Inside a sealed spray head, a small gearmotor rocks a nozzle shaft to and fro. This part joins the motor's crank to the shaft's lever.

- Crank radius 17 mm, lever radius 24 mm; their two axes are 64.4 mm apart.
- The nozzle must sweep 90 degrees and take equal time each way.
- Each end runs on the shoulder of a steel screw, 5.97 mm in diameter.
- Crank and lever face each other across a gap of 5 mm, and the part moves in that gap.
- The motor gives 1.8 N m, 4 N m at its peak, at 30 turns a minute.
- The head is closed and isn't opened for greasing.
- 30 a year.

Equal strokes fix the length. They need crank² + distance² = link² + lever², which gives 62.1 mm; I take 62. The lever then swings twice the arc sine of 17/24, which is 90 degrees.

At its peak the motor pushes with 4 / 0.017 = 235 N where the link stands square to the crank. In a 4 mm plate on a 6 mm pin that is 10 MPa of bearing pressure. Greased phosphor bronze runs on steel pins at that load and slow speed, so the plate is its own bearing and needs no bushes. Dry, it would wear, so holes and shoulders are packed with grease before the head is closed. Four millimetres also leave 0.5 mm free on each side of the gap.

A nozzle that is blocked near an end of its swing loads the link harder. With crank and link 10 degrees out of line, the peak torque gives 235 / sin 10° = 1355 N. That is 56 MPa on the pin and 43 MPa in the 32 mm² beside a hole, and even soft phosphor bronze yields only near 130 MPa. Closer to the line the force climbs further, so after a jam there the holes are checked for play.

The outline is the plainest possible: two ends of 7 mm radius joined by straight sides. It is laser-cut, and its holes are then reamed to 6.05 mm, because a laser's edge is too rough to run on.

The part in CadQuery (millimetres):

```python
"""Link. In the head"""

import cadquery as cq

LINK_BORE = 6.05
LINK_L = 62
LINK_T = 4

hole = LINK_BORE
end_r = 7
t = LINK_T

bar = (
    cq.Workplane("XY")
    .center(LINK_L / 2, 0)
    .slot2D(LINK_L + 2 * end_r, 2 * end_r)
    .pushPoints([(-LINK_L / 2, 0), (LINK_L / 2, 0)])
    .circle(hole / 2)
    .extrude(t)
)

result = bar
```
